The upper arm of each joystick leg is a parallelogram: two side bars and a cross strip at each end. A strip is two equal skins bonded round a hinge film. Design the skin, one shape for all strips.

Datum: the hinge line, x toward the other end of the arm.

- The film spans 0.6 mm freely, centred on the line. In its middle it has an opening 1.5 mm wide that reaches x = 0.7 and is to stay clear.
- The ends of the side bars stand on edge beside the strip, with 13.725 mm between their inner faces. They are glued to the strip's ends, with 0.025 mm of glue at each.
- When the leg folds, the strip drops in front of a plate on the lower arm that begins at x = 4.2.

A leg carries at most 0.5 N. The strip sets the bars' spacing, so its length across the arm matters most. We use 1,200 a year.

What counts here is the length between the side bars: 13.725 less two glue lines of 0.025 mm gives 13.675 mm. A laser holds that on a flat sheet, and every strip then spaces its bars alike, which keeps the parallelogram true.

The skin is 0.2 mm phenolic laminate. Two of them with the film between make a stiff strip for a load of 0.5 N, and add little weight at the far end of the arm.

It begins at x = 0.3, the edge that the film bends over, and ends at 3.8 mm, so it folds in 0.4 mm clear of the plate on the lower arm. A notch in the hinge edge, 1.5 mm wide and 0.4 mm deep, matches the film's opening. The free edge has a nick of the same width, 0.15 mm deep. The outline is symmetrical, so one shape serves as upper and lower skin at both ends of the arm.

The part in build123d (millimetres):

```python
"""Strip skin."""

from build123d import *

SKIN = 0.2
CORE = 0.075  # between the skins: the film, with sheet adhesive on each side
BOND = 0.025  # the glue between each end of the strip and its side bar
BACK_T = 0.6
BAR_PITCH = 15
GAP = 0.6
STRIP_L = 3.8
STRIP_W = BAR_PITCH - CORE - 2 * (BACK_T + BOND)
NOTCH_W, NOTCH_DEEP, NICK_DEEP = 1.5, 0.4, 0.15
ALONG = (Align.MIN, Align.CENTER)


def plate(start, end, width, thickness, holes=()):
    """A plate of a leg, placed from its hinge at x = 0; holes: (x, y, diameter)."""
    with BuildPart() as sheet:
        with BuildSketch():
            with Locations((start, 0)):
                Rectangle(end - start, width, align=ALONG)
            for x, y, diameter in holes:
                with Locations((x, y)):
                    Circle(diameter / 2, mode=Mode.SUBTRACT)
        extrude(amount=thickness)
    return sheet.part


with BuildPart() as skin:
    add(plate(GAP / 2, STRIP_L, STRIP_W, SKIN))
    with BuildSketch():
        with Locations((GAP / 2, 0)):
            Rectangle(2 * NOTCH_DEEP, NOTCH_W)
        with Locations((STRIP_L, 0)):
            Rectangle(2 * NICK_DEEP, NOTCH_W)
    extrude(amount=SKIN, mode=Mode.SUBTRACT)

result = skin.part
```
